- One of two frames that hang a drone's battery packs and parcel box under its hub.
- Datum: underside of the hub's deck on the centreline; y sideways, depths downward, mm.
- Deck: M4 screws from above at y = ±88. Leg fixings begin at y = ±105.
- Packs: side by side, 153 wide, between depths 10 and 75. They slide through the frame.
- Pack shelf: underside at depth 79.5, 1.5 thick, one M4 screw from above at y = 0.
- Box rails: two 12 mm tubes at y = ±50, depth 115, to be locked against sliding.
- Box roof: depth 128.
- Load: 240 N on one frame, in a 3 g landing with the 5 kg parcel right below it.
- Outdoors, salt air; 120 a year.

The packs must slide through, so the frame is a U: two uprights joined by a deep beam below. The uprights stand 164 mm apart inside, 5.5 mm clear of the packs on each side.

I cut it from 8 mm 6061 plate. Strength doesn't set that thickness: an upright carries 120 N on about 83 mm² beside its thread, under 2 MPa. The threads do. Every screw enters an edge, and 8 mm leaves 2 mm of metal on each side of an M4. The plate then needs no brackets or welds, only a jig for drilling and tapping.

The beam's top is the shelf's seat. Below it are two 12.2 mm rail holes, each with an M4 set screw from the side. Two windows, 32 × 30 mm, take out mass between the rails. The beam ends at depth 127, 1 mm above the box's roof.

The model, in CadQuery:

```python
"""Hanger. z counts upward from the hub's mid-plane, 25 mm above the underside of its deck; so a depth d in the brief is z = -25 - d."""

import cadquery as cq

PITCH = {3: 0.5, 4: 0.7, 5: 0.8}  # ISO 261 coarse threads
PLATE_GAP = 46
PLATE_T = 2
DECK = PLATE_GAP / 2 + PLATE_T
PACK_Z = -100
SHELF_T = 1.5
PAD_T = 3
HANGER_T = 8
HANGER_IN = 82
HANGER_OUT = 94
HANGER_EYE_Y = 66
HANGER_SCREW_Y = (HANGER_IN + HANGER_OUT) / 2
RAIL_HOLE = 12.2
RAIL_Y = 50
RAIL_Z = -140


def drilled(plane, at, d, depth):
    return cq.Workplane(plane, origin=at).circle(d / 2).extrude(depth)


def tapped(at, d, depth):
    return drilled("XY", at, d, -depth).union(drilled("XY", at, d - PITCH[d], -(depth + 3 * PITCH[d])))


SHELF_Z = PACK_Z - PAD_T - SHELF_T
HANGER_TAPS = [((0, side * HANGER_SCREW_Y, -DECK), 12) for side in (-1, 1)] + [((0, 0, SHELF_Z), 8)]


def hanger_blank():
    half = [(HANGER_EYE_Y, RAIL_Z - 12), (HANGER_EYE_Y, RAIL_Z + 8), (HANGER_OUT, SHELF_Z - 14), (HANGER_OUT, -DECK), (HANGER_IN, -DECK), (HANGER_IN, SHELF_Z)]
    lower = cq.selectors.BoxSelector((-HANGER_T, -100, RAIL_Z - 13), (HANGER_T, 100, SHELF_Z - 1))
    shelf = cq.selectors.BoxSelector((-HANGER_T, -100, SHELF_Z - 0.5), (HANGER_T, 100, SHELF_Z + 0.5))
    mid = cq.Workplane("YZ", origin=(-HANGER_T / 2, 0, 0))
    blank = (
        mid.polyline(half + [(-y, z) for y, z in half[::-1]])
        .close()
        .extrude(HANGER_T)
        .edges("|X")
        .edges(lower)
        .fillet(4)
        .edges("|X")
        .edges(shelf)
        .fillet(2)
    )
    rail_holes = mid.pushPoints([(-RAIL_Y, RAIL_Z), (RAIL_Y, RAIL_Z)]).circle(RAIL_HOLE / 2).extrude(HANGER_T)
    windows = (
        cq.Workplane("XY")
        .pushPoints([(0, -22, RAIL_Z + 14), (0, 22, RAIL_Z + 14)])
        .box(HANGER_T, 32, 30)
        .edges("|X")
        .fillet(6)
    )
    return blank.cut(rail_holes).cut(windows)


part = hanger_blank()
for at, depth in HANGER_TAPS:
    part = part.cut(tapped(at, 4, depth))
for side in (-1, 1):
    part = part.cut(drilled("XZ", (0, side * HANGER_EYE_Y, RAIL_Z), 4, side * (HANGER_EYE_Y - RAIL_Y)))

result = part
```
